- Clamps one end of a 0.1 mm steel strip, 36 mm wide, at the end of a linear axis, and fills the visible recess there.
- Datum: the joint between end cap and profile, and the profile's top face.
- The strip rests on two ears level with the top face. Each is 4.8 mm wide, reaches 5 mm from the joint over the profile, and is centred 10.4 mm from the middle.
- M2 threads in the ears: 10.8 mm from the middle, 2 mm from the joint, over 4 mm deep.
- The strip ends 0.8 mm past the joint, inside the cap's recess. Two open notches in its end, 2.6 mm wide and 4.6 mm long, let the screws through.
- Recess in the cap: bowed, radius 32.4 mm, 7.3 mm deep at the middle, open at the top. The cap's top is 9.5 mm above the datum.
- Payload plates sweep past 12 mm above the datum.
- Must hold against a 30 N pull; tightening may not bend the strip.
- 10,000 a year.

A small visible block with a bowed outline and fine detail suits zinc die casting, and 10,000 a year carries the die. The clamp is 40 mm wide and 12 mm deep, with 0.3 mm of play to the recess. Its top is 10.1 mm above the profile, so payload plates pass 1.9 mm over it.

Only two feet touch the strip, each right above an ear. The rest of the underside is 0.5 mm higher. The screws therefore squeeze strip and ear directly, and tightening bends neither strip nor clamp.

The seats for the screw heads, 4.2 mm across and 2.4 mm deep, and the holes are cast to size with 1° of draft, so nothing is drilled. Pockets from below leave a 1.8 mm roof and save metal. The die parts just under the rounded top edge. After tumbling, the clamp is painted.

CAD program (CadQuery, mm):

```python
"""Strip clamp: a bowed block, cored from below, whose two feet pinch the strip on the ears.

The joint between cap and profile is y = 0, with the profile toward +y. The profile's top face is z = 20.
"""

import cadquery as cq

AXIS_HEIGHT = 40
CORE_DRAFT = 2
FINE_DRAFT = 1
ROOT_R = 0.7
CLEARANCE = {2: 2.4, 3: 3.4, 4: 4.5}
PROFILE_W = 60
BOTTOM = -AXIS_HEIGHT
TOP = BOTTOM + PROFILE_W
SLOT_W = 26.2
EAR_W = 4.8
EAR_L = 5
CAP_PLAY = 0.3
EAR_X = SLOT_W / 2 - CAP_PLAY - EAR_W / 2
STRIP_T = 0.1
CLAMP_W, CLAMP_TOP, CLAMP_NOSE, CLAMP_OVERHANG = 40, 30.1, 7, 5
CLAMP_EDGE, CLAMP_CORNER = 0.4, 0.8
CLAMP_PARTING = CLAMP_TOP - CLAMP_EDGE - 0.1
CLAMP_SCREW_X, CLAMP_SCREW_Y, CLAMP_SEAT_D = 10.8, 2, 4.2
CLAMP_SCREWS = [(side * CLAMP_SCREW_X, CLAMP_SCREW_Y) for side in (-1, 1)]
CLAMP_SEAT_DEPTH = 2.4
CLAMP_WALL = 1.8
CLAMP_SOLE, CLAMP_RELIEF = TOP + STRIP_T, 0.5  # only two feet bear on the strip, right over the ears
CLAMP_POCKETS = [
    [(-7.5, 3), (7.5, 3), (7.5, -4.2), (0, -5.1), (-7.5, -4.2)],
    *[[(side * 14, 3), (side * 18, 3), (side * 18, 0.6), (side * 14, -1.8)] for side in (-1, 1)],
]


def outline(corners, radius):
    """A polygon with rounded corners."""
    return cq.Sketch().polygon([*corners, corners[0]]).vertices().fillet(radius)


waist, foot, seat = CLAMP_PARTING, CLAMP_SOLE + CLAMP_RELIEF, CLAMP_TOP - CLAMP_SEAT_DEPTH
plan = (
    cq.Sketch()
    .segment((CLAMP_W / 2, 0), (CLAMP_W / 2, CLAMP_OVERHANG))
    .segment((CLAMP_W / 2, CLAMP_OVERHANG), (-CLAMP_W / 2, CLAMP_OVERHANG))
    .segment((-CLAMP_W / 2, CLAMP_OVERHANG), (-CLAMP_W / 2, 0))
    .arc((-CLAMP_W / 2, 0), (0, -CLAMP_NOSE), (CLAMP_W / 2, 0))
    .assemble()
    .vertices()
    .fillet(CLAMP_CORNER)
)
clamp = (
    cq.Workplane(origin=(0, 0, waist))
    .placeSketch(plan)
    .extrude(CLAMP_TOP - waist)
    .faces(">Z")
    .edges()
    .fillet(CLAMP_EDGE)
)
body = cq.Workplane(origin=(0, 0, waist)).placeSketch(plan).extrude(foot - waist, taper=FINE_DRAFT)
feet = (
    cq.Workplane(origin=(0, 0, foot))
    .pushPoints([(side * EAR_X, CLAMP_SCREW_Y + 0.3) for side in (-1, 1)])
    .rect(EAR_W, EAR_L - 0.4)
    .extrude(-CLAMP_RELIEF)
    .edges("|Z")
    .fillet(ROOT_R)
)
clamp = clamp.union(body).union(feet)

for corners in CLAMP_POCKETS:
    core = (
        cq.Workplane(origin=(0, 0, foot))
        .placeSketch(outline(corners, 1))
        .extrude(CLAMP_TOP - CLAMP_WALL - foot, taper=CORE_DRAFT)
        .faces(">Z")
        .edges()
        .fillet(CLAMP_EDGE)
    )
    clamp = clamp.cut(core)

# screw seats and holes are cast to size
seats = (
    cq.Workplane(origin=(0, 0, CLAMP_TOP))
    .pushPoints(CLAMP_SCREWS)
    .circle(CLAMP_SEAT_D / 2)
    .extrude(-CLAMP_SEAT_DEPTH, taper=FINE_DRAFT)
)
holes = (
    cq.Workplane(origin=(0, 0, seat))
    .pushPoints(CLAMP_SCREWS)
    .circle(CLEARANCE[2] / 2)
    .extrude(CLAMP_SOLE - seat, taper=-FINE_DRAFT)
)

result = clamp.cut(seats).cut(holes)
```
